Please design the fixed foot of a robot arm that carries 25 kg and weighs 213 kg; 3,000 a year. Datum: turning axis, floor z = 0, rear +x.

- Floor: four M16 anchors on a 290 mm square; M10 eyebolts at 228 × 312 mm.
- Reducer output: Ø170, let in 4 mm to z = 412; nine M12 on Ø142 from 20°, fitted from below; 10 mm dowel at 120°. Its grease port at radius 45, −72°, needs an M10x1 plug.
- Its case, Ø199, turns down to z = 418, and the case bolts down to z = 426, out to Ø244. The turret starts at z = 436, with its zero mark on the +y side.
- A Ø54.7 cable liner passes through. Its bracket takes two M5 at x = 59 and 72, z = 394.
- Stop pin: Ø25, 60 deep, at x = −174, z = 390; 14 kN acts 58 mm above, and 46 kN in an overrun, which may bend the pin but not break its socket.
- Rear connector plate: 224 × 200 mm at x = 196, centred at z = 142, opening 188 × 164; eight M5, four on 204 × 180 mm and one 9 mm in from the middle of each edge.
- Floor cover: Ø322, eight M5 on Ø306.
- Earth lead: M5 from below at y = 43, z = 394.

Tilt 3.1 kN m, twist 2.4 kN m. Dust and splashes.

The foot must hold a tilting robot and leave a dry room for cables. It doesn't move, so weight costs little here, and cast iron suits the thick foot and hollow bell. It is sand-cast on its side round one core, then milled from below, above and the rear, and drilled from the front and one side too.

The wall is 7 mm. Near the top, at a mean radius of 140 mm, its modulus is about π × 140² × 7 = 431 cm³, so 3.1 kN m gives only 7 MPa. The foot is 343 mm wide, 339 mm long once its front edge is milled, and 24 mm thick, with spot faces for the anchors.

An 18 mm floor carries the reducer. The Ø290 mouth underneath lets a driver reach its nine bolts and also supports the core.

The case bolts turn in a trough inside the upper rim. Water could collect there, so a 6 mm hole drains it to the rear. A solid lug on the front holds the stop pin, with a set screw from outside. In an overrun the socket's mouth bears up to 46,000 / (25 × 60) + 6 × 46,000 × 88 / (25 × 60²) = 300 MPa. With half of that load passing in front of the pin, the 17.5 mm of iron there is pulled with 300 × 25 / (2 × 17.5) = 214 MPa, which can crack plain grey iron. So the foot must be poured in spheroidal iron, EN-GJS-500-7, which takes over 400 MPa and yields only at about 300. The bent pin is then renewed.

The part in CadQuery (millimetres):

```python
"""Base."""

import math

import cadquery as cq

STOCK = 3
LEAD_IN = 0.6
DRAFT = 1.5
PITCH = {3: 0.5, 4: 0.7, 5: 0.8, 6: 1, 8: 1.25, 10: 1.5, 12: 1.75, 16: 2, 20: 2.5}
CLEAR = {3: 3.4, 4: 4.5, 5: 5.5, 6: 6.6, 8: 9, 10: 11, 12: 13.5, 16: 18}
PLAIN_WASHER = {5: (5.3, 10, 1), 10: (10.5, 20, 2), 12: (13, 24, 2.5)}  # ISO 7089, 300 HV: bore, outside, thickness
PLUG_THREAD = (10, 1)  # DIN 908 grease plugs
MARK = (3, 3)  # across, deep: a pair of these dimples lines up at each axis's zero
FLANGE, CARRIER, OUT_CIRCLE, OUT_SCREW, OUTLET, PIPE = 250, 170, 142, 12, 45, 60
OUT_BOLTS = 9
CARRIER_PILOT = 4
HUB_FLOOR = 18
PIPE_WALL = 2.5
J1_FACE = 412
OUTLET_SWING = -72
OUTLET_BORE = 8
CARRIER_DOWEL, CARRIER_DOWEL_SWING = (10, 20), 120
FOOT, FOOT_THICK, FOOT_CORNER, ANCHORS = 343, 24, 28, 290
EYEBOLTS, J1_OUTLET_FACE = (228, 312), 116  # four M10 eyebolts lift the robot
J1_STOP_AT = 174
J1_STOP_PIN = (25, 60, 70)
J1_LUG, J1_LUG_TOP, J1_SET_SCREW = (60, 80), 390, 345
BASE_SIDE = [(166, 20), (166, 250), (164, 290), (156, 335), (144, 376), (130, 400)]
BASE_NECK = [(128, 408), (141, 422), (140, 433), (120, 436)]
J1_DRAIN, J1_DRAIN_AT = (6, 7), (129, 0, 415)  # across and deep; at the back, it empties the trough in which the J1 reducer's bolts turn
BASE_WALL, BASE_MOUTH, FLOOR_COVER, FLOOR_CIRCLE, FLOOR_RECESS = 7, 290, (322, 3), 306, 7
PANEL_AT = 196
PANEL_MID = 142
PANEL = (224, 200)
PANEL_WINDOW = (188, 164)
FOOT_HOLES = ((0, 7, 0, 5.5), (0, 20, 0, 5.5))

UP, DOWN = (0, 0, 1), (0, 0, -1)
FRONT, BACK = (1, 0, 0), (-1, 0, 0)


def polar(r, angle, z=0):
    return (r * math.cos(math.radians(angle)), r * math.sin(math.radians(angle)), z)


def bolt_circle(d, count, z=0, start=0):
    return [polar(d / 2, start + 360 * k / count, z) for k in range(count)]


def corners(wide, high):
    return [(a * wide / 2, b * high / 2) for a, b in ((1, 1), (-1, 1), (-1, -1), (1, -1))]


def level(points, z):
    return [(x, y, z) for x, y in points]


def panel(wide, high, radius):
    return cq.Sketch().rect(wide, high).vertices().fillet(radius)


def oval(x0, x1, y0, y1, n):
    """Points of a section; its fullness is 2 for an ellipse and 6 for nearly a square."""
    points = []
    for k in range(24):
        c, s = math.cos(k * math.pi / 12), math.sin(k * math.pi / 12)
        r = (abs(c) ** n + abs(s) ** n) ** (-1 / n)
        points.append(((x0 + x1) / 2 + (x1 - x0) / 2 * r * c, (y0 + y1) / 2 + (y1 - y0) / 2 * r * s))
    return points


def turned(profile):
    return cq.Workplane("XZ").polyline(profile).close().revolve(360, (0, 0, 0), (0, 1, 0))


POINT = math.tan(math.radians(20))  # a drill's point


def bore(d, depth=0, over=8, fit=False):
    """Round pocket, with a lead-in if something fits in it."""
    r = d / 2
    mouth = [(r, -LEAD_IN), (r + LEAD_IN, 0), (r, 0)] if fit else []
    return turned([(0, -depth), (r, -depth), *mouth, (r, over), (0, over)])


def drilled(d, depth):
    r = d / 2
    return turned([(0, -depth - r * POINT), (r, -depth), (r, 1), (0, 1)])


def tapped(d, depth, pitch=None, deep=None):
    """A thread and the hole under it."""
    pitch = pitch or PITCH[d]
    core, deep = round(d - pitch + 0.001, 1), deep or depth + 2.5 * pitch
    return turned([(0, -deep - core / 2 * POINT), (core / 2, -deep), (core / 2, -depth), (d / 2, -depth), (d / 2, 1), (0, 1)])


def placed(tool, spots, out):
    """The tool at each of the spots, where it enters against the direction out."""
    return cq.Workplane("XY").newObject([tool.val().moved(cq.Plane(origin=p, normal=out).location) for p in spots])


BASE_STOP = (-J1_STOP_AT, 0, J1_LUG_TOP)
PANEL_SCREWS = [*corners(PANEL[0] - 20, PANEL[1] - 20), (0, PANEL[1] / 2 - 9), (0, 9 - PANEL[1] / 2), (PANEL[0] / 2 - 9, 0), (9 - PANEL[0] / 2, 0)]


def bell(side, top, low):
    """A body of revolution with a flowing side and straight steps above it."""
    return (
        cq.Workplane("XZ")
        .moveTo(*side[1])
        .spline(side[2:], tangents=[(0, 1), (-0.6, 0.8)], includeCurrent=True)
        .polyline([*top, (0, top[-1][1] + 3), (0, low), (side[0][0], low)], includeCurrent=True)
        .close()
        .revolve(360, (0, 0, 0), (0, 1, 0))
    )


def base_body():
    half, lean = FOOT / 2 - FOOT_CORNER, FOOT / 2 * math.tan(math.radians(1))
    plan = [(half, 0), (half - lean, half), (lean - half, half), (-half, 0), (lean - half, -half), (half - lean, -half)]
    edge = [(FOOT / 2 + 1, 0), (FOOT / 2 + 1, FOOT_THICK), (0, FOOT_THICK + lean), (-FOOT / 2 - 1, FOOT_THICK), (-FOOT / 2 - 1, 0)]
    foot = (
        cq.Workplane("XY").polyline(plan).close().offset2D(FOOT_CORNER).extrude(2 * FOOT_THICK)
        .intersect(cq.Workplane("YZ").polyline(edge).close().extrude(FOOT, both=True))
    )

    near, far = (side * J1_LUG[0] / 2 - J1_STOP_AT for side in (1, -1))
    low = J1_LUG_TOP - J1_STOP_PIN[1]
    lug = (
        cq.Workplane("XZ")
        .polyline([(-120, low - 60), (near, low - 60), (far, low - 2), (far, J1_LUG_TOP + STOCK), (-120, J1_LUG_TOP + STOCK)])
        .close()
        .extrude(J1_LUG[1] / 2, both=True, taper=DRAFT)
    )

    box = (
        cq.Workplane("XZ", origin=(PANEL_AT + 4 - 60, 0, PANEL_MID - 6))
        .placeSketch(panel(120, PANEL[1] + 32, 12))
        .extrude(PANEL[0] / 2 + 6, both=True, taper=1)
        .faces("|Y").edges().fillet(6)
    )
    return foot.union(bell(BASE_SIDE, BASE_NECK, BASE_SIDE[0][1])).union(lug).union(box)


def base_room():
    ceiling, neck = J1_FACE - HUB_FLOOR - STOCK - 3, PIPE / 2 - PIPE_WALL - STOCK
    side = [(r - BASE_WALL, z - 4) for r, z in BASE_SIDE[:-1]]
    top, rim = J1_FACE + CARRIER_PILOT + STOCK, FLANGE / 2 + 2
    shaft = turned([(0, -34), (BASE_MOUTH / 2, -34), (BASE_MOUTH / 2, 60), (neck, 60), (neck, top), (CARRIER / 2 + 10, top), (CARRIER / 2 + 16, top - 6),
                    (rim - 3, top - 6), (rim, top), (rim, 465), (0, 465)])
    box = (
        cq.Workplane("YZ", origin=(PANEL_AT - 90, 0, PANEL_MID - 4))
        .placeSketch(panel(PANEL[0] - 4, PANEL[1] + 12, 12))
        .extrude(90 - 16)
    )
    rim_points = oval(STOCK - PANEL_WINDOW[0] / 2, PANEL_WINDOW[0] / 2 - STOCK, STOCK - PANEL_WINDOW[1] / 2, PANEL_WINDOW[1] / 2 - STOCK, 2.4)
    window = (
        cq.Workplane("YZ", origin=(PANEL_AT - 20, 0, PANEL_MID))
        .spline(rim_points, periodic=True, parameters=list(range(len(rim_points) + 1)), makeWire=True)
        .extrude(20 + 35)
    )
    return bell(side, [(side[-1][0] - 14, ceiling)], FOOT_THICK).union(shaft).union(box).union(window)


piece = base_body().cut(base_room())

# foot
anchors, eyebolts = corners(ANCHORS, ANCHORS), corners(*EYEBOLTS)
piece = (
    piece
    # floor cover seat and screws
    .cut(placed(bore(FLOOR_COVER[0] + 2), [(0, 0, FLOOR_RECESS)], DOWN))
    .cut(placed(tapped(5, 11), bolt_circle(FLOOR_CIRCLE, 8, FLOOR_RECESS, 22.5), DOWN))
    # datum edge
    .cut(cq.Workplane("XY", origin=(-FOOT / 2 - 7, 0, 0)).box(22, FOOT + 22, 2 * (FOOT_THICK + 4)))
    # anchors and eyebolts
    .cut(placed(bore(34), level(anchors, FOOT_THICK - 1), UP))
    .cut(placed(drilled(CLEAR[16], FOOT_THICK + 4), level(anchors, 0), DOWN))
    .cut(placed(tapped(10, FOOT_THICK + 4), level(eyebolts, 0), DOWN))
    .cut(placed(bore(26), level(eyebolts, FOOT_THICK - 1), UP))
)

# seat of the J1 reducer's carrier, with its bolts, its dowel and the cable way
hub_top, hub_under = J1_FACE + CARRIER_PILOT, J1_FACE - HUB_FLOOR
piece = (
    piece
    .cut(placed(bore(CARRIER + 30), [(0, 0, hub_top)], UP))
    .cut(placed(bore(CARRIER, CARRIER_PILOT, fit=True), [(0, 0, hub_top)], UP))
    .cut(placed(bore(OUT_CIRCLE + PLAIN_WASHER[OUT_SCREW][1] + 1), [(0, 0, hub_under)], DOWN))
    .cut(placed(bore(PIPE - 2 * PIPE_WALL + 1, HUB_FLOOR + 1, fit=True), [(0, 0, hub_under)], DOWN))
    .cut(placed(drilled(CLEAR[OUT_SCREW], HUB_FLOOR + 6), bolt_circle(OUT_CIRCLE, OUT_BOLTS, J1_FACE, 180 / OUT_BOLTS), UP))
    .cut(placed(drilled(CARRIER_DOWEL[0], CARRIER_DOWEL[1] / 2 + 2), [polar(OUT_CIRCLE / 2, CARRIER_DOWEL_SWING, J1_FACE)], UP))
)

# stop pin, with its set screw
piece = (
    piece
    .cut(placed(bore(34), [BASE_STOP], UP))
    .cut(placed(bore(*J1_STOP_PIN[:2], fit=True), [BASE_STOP], UP))
    .cut(placed(tapped(8, 22), [(-J1_STOP_AT - J1_LUG[0] / 2, 0, J1_SET_SCREW)], BACK))
)

# J1 grease way and outlet, trough drain
outlet = polar(OUTLET, OUTLET_SWING, J1_FACE)
J1_OUTLET = (J1_OUTLET_FACE, outlet[1], J1_FACE - HUB_FLOOR / 2)
piece = (
    piece
    .cut(placed(drilled(OUTLET_BORE, HUB_FLOOR / 2), [outlet], UP))
    .cut(placed(bore(16, over=16), [J1_OUTLET], FRONT))
    .cut(placed(tapped(PLUG_THREAD[0], 10, PLUG_THREAD[1], round(J1_OUTLET_FACE - outlet[0])), [J1_OUTLET], FRONT))
    .cut(placed(bore(10, over=16), [J1_DRAIN_AT], FRONT))
    .cut(placed(drilled(*J1_DRAIN), [J1_DRAIN_AT], FRONT))
)

# stay screws, earth screw and zero mark
piece = (
    piece
    .cut(placed(tapped(5, 11), [(79 - hole[1], hole[2], hub_under) for hole in FOOT_HOLES], DOWN))
    .cut(placed(tapped(5, 11), [(0, 43, hub_under)], DOWN))
    .cut(placed(drilled(*MARK), [(0, 140.5, 428)], (0, 1, 0)))
)

# panel face, window and screws
piece = (
    piece
    .cut(cq.Workplane("YZ", origin=(PANEL_AT, 0, PANEL_MID)).rect(PANEL[0] + 160, PANEL[1] + 160).extrude(8))
    .cut(
        cq.Workplane("YZ", origin=(PANEL_AT - 17, 0, PANEL_MID))
        .placeSketch(panel(PANEL_WINDOW[0] + 2, PANEL_WINDOW[1] + 2, 12))
        .extrude(17 + 8)
    )
    .cut(placed(tapped(5, 11), [(PANEL_AT, x, PANEL_MID + y) for x, y in PANEL_SCREWS], FRONT))
)

result = piece
```
